- Carries every part of a 4.5 kg laboratory balance; 20,000 a year. Datum: bench z = 0, x from the mid-plane, y rearward from the middle.
- Feet: M6 studs at (±80.5, ±138), tips at z 23, wheel tops at z 11.
- Weighing cell: M4 screws from below at (±11, 63), (0, 124); seats at z 21; must not be twisted.
- Pan overload, 50 N, lands at (0, 35), z 17.2.
- M3 threads from above: board (41.5 and 72.5, −7 and 119), (41.5, 56), z 25; drive (−23, −33), (23, 0) and earth (−70, −30), z 24.
- Cover: M3 from below at (−56.5, −28), (−56.5, 110), (42, −28); feet at z 15.
- Housing, 209 x 317 outside, overlaps it; 3.5 mm screws from below at (±84, −100, 44), (±29, 144, 54).
- Rear: power x 69, USB x 52.5, serial x −61, z 31, posts 25 apart; 3 x 7 lock slot.
- Hatch plug, 12 mm, at (2, 19.5).
- Lifted by hand.

So many seats at different heights in one stiff part call for a die casting, and 20,000 a year pays for the tool. A380 fills thin walls: the floor is 2.5 mm and the sides start at 3 mm.

The cell decides the accuracy, so its three pads are cast 0.5 mm proud and milled to one plane. Three points cannot twist a frame. The overload boss is milled too, because its height sets how far the pan may sink.

Bosses and core pins taper by 1.7 to 3 degrees to leave the die, and the holes for the feet, the cell's screws and the housing's screws are cored. The housing's screws run up wells inside four tall towers, so none shows from above. Webs tie the rear towers and rear foot bosses to the wall.

The socket notches have flanks leaning 3 degrees, on which the die halves can shut. A scoop under each side, leaning 25 degrees from the vertical, gives the fingers a hold.

The model, in CadQuery:

```python
"""Base."""

from math import cos, radians, sin, tan
import cadquery as cq

SIDES = (-1, 1)
PITCH = {3: 0.5, 4: 0.7, 5: 0.8, 6: 1}
WALL = 2.5
SKIRT_Z = 21.5
SHUT_OFF = 3  # the lean of a notch's flanks, along which the halves of a tool shut on each other
FRONT_Y, REAR_Y = -158, 151
PLAN = [(61, -152, 0, FRONT_Y), (64.5, -156.5), (104.5, -141.5, 87, -153.5), (100.5, 140, 96, 45), (80, REAR_Y), (44, REAR_Y), (42, 154), (-42, 154, 0, 159)]
SEAM = [(-143, SKIRT_Z), (-93, 31), (-40, 38.5), (40, 46.5), (80, 47), (110, 43), (140, 34)]  # y, z of the housing's arched lower edge
FRONT_TOWER = (84, -100, 44)
REAR_TOWER = (29, 144, 54)
TOWERS = [(s * x, y, z) for x, y, z in (FRONT_TOWER, REAR_TOWER) for s in SIDES]
POST_YS = (-46, 116)
PAN_Y = sum(POST_YS) / 2
BASE_Z, BASE_WALL, BASE_INSET, BASE_DRAFT, LAP = 12.5, 3, 4.5, 1, 3
FLOOR_Z = BASE_Z + WALL
SCOOP, SCOOP_ANGLE = [(104, -135), (88, -60), (81.5, 0), (79, 65), (84, 102), (100, 126)], 25
FEET = [(s * 80.5, t * 138) for t in SIDES for s in SIDES]
STUD_Z = 7
STUD_L = 16
MAIN_Z = 25
MAIN_SCREWS = [(41.5, -7), (72.5, -7), (41.5, 119), (72.5, 119), (41.5, 56)]
JACK_X = 69
USB_X = 52.5
DSUB_X = -61
DSUB_Z = 31
DSUB_POSTS = 25
BASE_NOTCHES = [(JACK_X, 11.5, MAIN_Z + 1), (USB_X, 14.5, MAIN_Z + 1), (DSUB_X, 19, DSUB_Z - 5)]
CATCH_W, BASE_THREAD = 25, 6.5
EARTH, HATCH, HATCH_D = (-70, -30), (2, 19.5), 12  # the hatch lies under the weigh-below hook
LOCK_SLOT, LOCK_Y, LOCK_Z = (3, 7), 151, 23  # the 3 x 7 slot of a Kensington cable lock
CELL_W, GUIDE_ZS = 64, (20, 61)
PIER_YS = (59, 67)
FOOT_Z = 21
SENSOR_PAD_Z = 30
CELL_HOLE = 4.3
CELL_SCREWS = [*[(s * 11, sum(PIER_YS) / 2, FOOT_Z) for s in SIDES], (0, 124, FOOT_Z)]  # the frame stands on three pads in one plane
PEG_END = GUIDE_ZS[0] - 1.8
OVERLOAD = 1
ANVIL = (0, PAN_Y, PEG_END - OVERLOAD)
BRACKET_ZS = (24, 76.3)
BRACKET_SCREWS = [(-23, -33), (23, 0)]
COVER_SCREWS = [(-56.5, -28), (-56.5, 110), (42, -28)]
SILL_YS = (131, 133.5)


def plan(half, inset=0):
    """An outline that is symmetric about x = 0, moved in by inset. An arc in the first entry spans the front, one that ends left of the middle the rear."""
    right = [p for p in half if p[0] > 0]
    ring = right + [(-right[-1][0], right[-1][1], *(half[-1][2:] if half[-1][0] < 0 else ()))]
    ring += [(-a[0], a[1], *((-b[2], b[3]) if len(b) > 2 else ())) for a, b in zip(right[-2::-1], right[::-1])]

    def edges(corners, mids):
        return [cq.Edge.makeThreePointArc(corners[k - 1], m, c) if m else cq.Edge.makeLine(corners[k - 1], c) for k, (c, m) in enumerate(zip(corners, mids))]

    def inward(edge, at):
        return cq.Vector(0, 0, 1).cross(edge.tangentAt(at))

    drawn = edges([cq.Vector(*p[:2]) for p in ring], [cq.Vector(*p[2:]) if p[2:] else None for p in ring])
    mitres = [(inward(a, 1), inward(b, 0)) for a, b in zip(drawn, drawn[1:] + drawn[:1])]
    corners = [cq.Vector(*p[:2]) + (m + n) * (inset / (1 + m.dot(n))) for p, (m, n) in zip(ring, mitres)]
    mids = [e.positionAt(0.5) + inward(e, 0.5) * inset if p[2:] else None for p, e in zip(ring, drawn)]
    return cq.Wire.assembleEdges(edges(corners, mids))


def prism(half, z0, z1, inset, draft):
    """A plan raised from z0 to z1; it narrows upward by the draft angle."""
    wires = [plan(half, inset + (z - z0) * tan(radians(draft))).translate(cq.Vector(0, 0, z)) for z in (z0, z1)]
    return cq.Workplane(obj=cq.Solid.makeLoft(wires, True))


def rib(x0, x1, y0, y1, z0, z1, draft=1):
    """A block of that size at z0, which narrows toward z1."""
    plane = cq.Plane(origin=((x0 + x1) / 2, (y0 + y1) / 2, z0), xDir=(1, 0, 0), normal=(0, 0, z1 - z0))
    return cq.Workplane(plane).rect(abs(x1 - x0), abs(y1 - y0)).extrude(abs(z1 - z0), taper=draft)


def boss(x, y, z0, z1, d, draft=1):
    """A round boss or core pin, d across at z0, which narrows toward z1."""
    h = abs(z1 - z0)
    return cq.Workplane(obj=cq.Solid.makeCone(d / 2, d / 2 - h * tan(radians(draft)), h, cq.Vector(x, y, z0), cq.Vector(0, 0, z1 - z0)))


def tapped(at, d, length):
    """A blind tapped hole, drilled downward three pitches past its thread."""
    core, depth = (d - PITCH[d]) / 2, length + 3 * PITCH[d]
    return (
        cq.Workplane("XZ", origin=at)
        .polyline([(0, 0), (d / 2, 0), (d / 2, -length), (core, -length), (core, -depth), (0, -depth - 0.6 * core)])
        .close()
        .revolve(360, (0, 0, 0), (0, 1, 0))
    )


def below_seam(lift=0):
    """All that lies under the arched seam of housing and base."""
    arch = [(y, z + lift) for y, z in SEAM]
    return (
        cq.Workplane("YZ")
        .spline(arch)
        .lineTo(220, arch[-1][1])
        .lineTo(220, -40)
        .lineTo(-220, -40)
        .lineTo(-220, arch[0][1])
        .close()
        .extrude(160, both=True)
    )


def base_body(wall=0):
    """The base as a solid, with a finger scoop under each side; with a wall, the room inside it."""
    lean = tan(radians(SCOOP_ANGLE))
    outline = (
        cq.Workplane("XY", origin=(0, 0, BASE_Z - 1))
        .spline([(x - lean - wall, y) for x, y in SCOOP])
        .lineTo(130, SCOOP[-1][1])
        .lineTo(130, SCOOP[0][1])
        .close()
        .val()
    )
    scoop = cq.Workplane(obj=cq.Solid.extrudeLinear(cq.Face.makeFromWires(outline), cq.Vector(50 * lean, 0, 50)))
    body = prism(PLAN, BASE_Z + wall * WALL / BASE_WALL, 60, BASE_INSET + wall, -BASE_DRAFT - wall / BASE_WALL)
    return body.cut(scoop).cut(scoop.mirror("YZ"))


DSUB = cq.Plane(
    origin=(DSUB_X, REAR_Y - BASE_INSET - BASE_WALL + (DSUB_Z - FLOOR_Z) * tan(radians(BASE_DRAFT + 1)), DSUB_Z),
    xDir=(1, 0, 0),
    normal=(0, cos(radians(BASE_DRAFT + 1)), -sin(radians(BASE_DRAFT + 1))),
)
BASE_TAPS = [(x, y, MAIN_Z) for x, y in MAIN_SCREWS] + [(x, y, BRACKET_ZS[0]) for x, y in [*BRACKET_SCREWS, EARTH]]


def lock_core():
    """The core of the lock's slot, which widens outward from LOCK_Y."""
    w, h = LOCK_SLOT
    more = 2 * 5 * tan(radians(2))
    return cq.Workplane("XZ", origin=(0, LOCK_Y + 5, LOCK_Z)).rect(w + more, h + more).extrude(5, taper=2)


def base_casting():
    # the catch in the middle of the front
    catch = (
        cq.Workplane("YZ")
        .polyline([
            (FRONT_Y + BASE_INSET + 1.5, BASE_Z + 0.5),
            (FRONT_Y + BASE_INSET + 1.5, SKIRT_Z - 1),
            (FRONT_Y + 2, SKIRT_Z - 1),
            (FRONT_Y + BASE_INSET + 0.6, BASE_Z + 0.5),
        ])
        .close()
        .extrude(CATCH_W / 2, both=True)
    )
    room = base_body(BASE_WALL)
    # webs tie the rear towers and the rear feet's bosses to the wall
    for x, y, z in TOWERS[2:]:
        room = room.cut(rib(0.7 * x, 1.45 * x, y - 1, y + 16, BASE_Z, 60, 2))
    for s, (x, y) in zip(SIDES, FEET[2:]):
        room = room.cut(rib(x - s * 6.5, x, y, y + 9, BASE_Z, STUD_Z + STUD_L, 2))
    base = base_body().union(catch).cut(room).intersect(below_seam(LAP))

    for x, y in FEET:
        base = base.union(boss(x, y, FLOOR_Z - 1, STUD_Z + STUD_L, 12, 2))
    for x, y, z in TOWERS:
        base = base.union(boss(x, y, FLOOR_Z - 1, z, 11.4 + 2 * (z - FLOOR_Z) * tan(radians(1.7)), 1.7))
        base = base.cut(boss(x, y, z - 3, z, 4.3, 3))
        # the well under the tower, up which the housing's screw goes
        base = base.cut(boss(x, y, BASE_Z - 1, z - 3, 7.4 + 2 * (z - 2 - BASE_Z) * tan(radians(1.7)), 1.7))
    for x, y, z in CELL_SCREWS:
        base = base.union(boss(x, y, FLOOR_Z - 1, z, 10, 2))
    for x, y, z in [*BASE_TAPS, ANVIL]:
        base = base.union(boss(x, y, FLOOR_Z - 1, z, 7, 2))
    base = base.edges().filter(lambda e: e.IsClosed() and abs(e.Center().z - FLOOR_Z) < 0.01).fillet(0.8)

    # the sill closes the cover's room under the cell
    base = base.union(rib(-CELL_W / 2, CELL_W / 2 + 1.5, *SILL_YS, FLOOR_Z - 1, SENSOR_PAD_Z - 1, 1.5))
    base = base.cut(lock_core())
    base = base.cut(boss(*HATCH, FLOOR_Z, BASE_Z, HATCH_D + 0.3, 3))
    for x, w, z in BASE_NOTCHES:
        base = base.cut(rib(x - w / 2, x + w / 2, REAR_Y - 9, REAR_Y + 40, 40, z, SHUT_OFF))
    return base


def make_base():
    base = base_casting()
    for d, places in ((6, FEET), (CELL_HOLE, CELL_SCREWS), (3.4, COVER_SCREWS)):
        holes = (
            cq.Workplane("XY", origin=(0, 0, BASE_Z - 1))
            .pushPoints([p[:2] for p in places])
            .circle(d / 2)
            .extrude(MAIN_Z - BASE_Z + 1)
        )
        base = base.cut(holes)
    for p in BASE_TAPS:
        base = base.cut(tapped(p, 3, BASE_THREAD))
    posts = cq.Workplane(DSUB).pushPoints([(s * DSUB_POSTS / 2, 0) for s in SIDES]).circle(1.6).extrude(4.5, both=True)
    return base.cut(posts)


result = make_base()
```
